Needed: the small gear of a compound pair in a robot servo. It spins on a fixed steel pin, carries the wheel that turns it and drives a second wheel. Levels in mm from the deck.
- Pin: 2.985 diameter, hardened, entering from above at assembly.
- Carried wheel: level 0.2 to 1.2, with a toothed hole for 15 teeth of module 0.3, shift 0.6; tooth spaces 4.89 across, flanks 0.02 free.
- Driven wheel: 56 teeth, module 0.3, 20°, shift −1.07, level 1.45 to 2.7, centres 10.5 apart.
- Room along the pin: level 0 to 2.85.
- Stall torque 0.14 N·m; 3,520 rpm unloaded; greased.
- Yearly number: 1,500.

The weak place is the rim between tooth root and bore. With a shift of 0.6 the root is 4.11 mm, which leaves 0.55 mm round the pin; unshifted teeth would leave 0.37 mm.

At stall the teeth carry 0.14 N·m / 2.25 mm = 62 N, and unloaded they run fast, so the piece is 16MnCr5, hobbed and case hardened.

The teeth run the full 2.75 mm. Over the lower 1.15 mm they are ground down to 4.9 mm, which is 0.01 mm tight in the wheel's hole; the full 5.46 mm teeth above form the shoulder. A lead-in starts the press.

Bore and reduced teeth are ground in one holding, so the wheel runs true. The bore is 3.01 mm because the press closes this thin rim by about 0.007 mm, leaving some 0.018 mm of running play. Its upper mouth is chamfered for the pin.

CAD program (CadQuery, mm):

```python
"""First pinion, standing on its lower end, which lies at level 0.05.

WHEEL_Z, PINION_Z and CROWN_Z count from 2.5 below the deck.
"""

import math
import cadquery as cq

EDGE = 0.2  # broken edges
LEAD = 0.3  # lead-in of seats
STAGES = [(0.3, (10, 0.45), (61, -0.92)), (0.3, (15, 0.6), (56, -1.07)), (0.3, (12, 0.4), (58, -0.4)), (0.5, (12, 0.5), (39, -0.5))]
WHEEL_Z = [(2.7, 3.7), (3.95, 5.2), (10.75, 13.5), (5.45, 10.5)]  # faces of the four wheels
PINION_Z = [(2.55, 4.55), (2.55, 5.3), (8.2, 13.5), (5.45, 13.5)]  # ends of the four pinions
STUB_D = {1: 4.9, 2: 3.9, 3: 6.6}  # a pinion's teeth are ground down to this where they are pressed into a wheel
CROWN_Z = 10.5
PIN_BORE = 3
FIRST_BORE = PIN_BORE + 0.01  # the first wheel's press closes its thin pinion by 0.007


def polar(r, a):
    return r * math.cos(a), r * math.sin(a)


def turned(points):
    """The solid of a closed (radius, z) profile."""
    return cq.Workplane("XZ").polyline(points).close().revolve(360, (0, 0, 0), (0, 1, 0))


def seat(d, mouth, floor, lead=LEAD):
    """The room of a flat-bottomed bore with a lead-in at its mouth."""
    way = math.copysign(1, floor - mouth)
    return turned([(0, mouth), (d / 2 + lead, mouth), (d / 2, mouth + way * lead), (d / 2, floor), (0, floor)])


def pinion_teeth(stage):
    module, pinion, _ = STAGES[stage]
    return module, *pinion, 0, 20


def tip_d(gear):
    module, teeth, shift, *_ = gear
    return round(module * (teeth + 2 + 2 * shift), 2)


def root_d(gear):
    module, teeth, shift, *_ = gear
    return module * (teeth - 2.5 + 2 * shift)


def half_tooth(gear, r):
    """Half the angle that an involute tooth spans at radius r."""
    module, teeth, shift, thinning, angle = gear
    pressure = math.radians(angle)
    local = math.acos(min(1, module * teeth / 2 * math.cos(pressure) / r))
    return (math.pi / 2 + 2 * shift * math.tan(pressure) - thinning / module) / teeth + math.tan(pressure) - pressure - math.tan(local) + local


def gear_outline(gear):
    """Involute teeth, the first on +X."""
    teeth, root, tip = gear[1], root_d(gear) / 2, tip_d(gear) / 2
    flank = [(r, half_tooth(gear, r)) for r in (root + (tip - root) * k / 6 for k in range(7))]
    pitch = 2 * math.pi / teeth
    outline = cq.Workplane("XY").moveTo(*polar(root, -flank[0][1]))
    for a in (i * pitch for i in range(teeth)):
        rise = [polar(r, a - h) for r, h in flank]
        fall = [polar(r, a + h) for r, h in flank[::-1]]
        outline = (
            outline.spline(rise[1:], includeCurrent=True)
            .threePointArc(polar(tip, a), fall[0])
            .spline(fall[1:], includeCurrent=True)
            .threePointArc(polar(root, a + pitch / 2), polar(root, a + pitch - flank[0][1]))
        )
    return outline.close()


def length(levels):
    return round(levels[1] - levels[0], 3)


def stub_span(stage):
    """The free end of a pinion's ground-down teeth and their shoulder, from its lower end."""
    end, shoulder = {1: (PINION_Z[1][0], WHEEL_Z[0][1]), 2: (PINION_Z[2][0], CROWN_Z), 3: (PINION_Z[3][1], WHEEL_Z[2][0])}[stage]
    return round(end - PINION_Z[stage][0], 3), round(shoulder - PINION_Z[stage][0], 3)


stage = 1
bore = FIRST_BORE

gear, long = pinion_teeth(stage), length(PINION_Z[stage])
(end, shoulder), r, outside = stub_span(stage), STUB_D[stage] / 2, tip_d(gear)
lead = math.copysign(LEAD, shoulder - end)

result = (
    gear_outline(gear)
    .extrude(long)
    .cut(turned([(r - LEAD, end), (r, end + lead), (r, shoulder), (outside, shoulder), (outside, end)]))
    .cut(seat(bore, long, 0, EDGE))
)
```
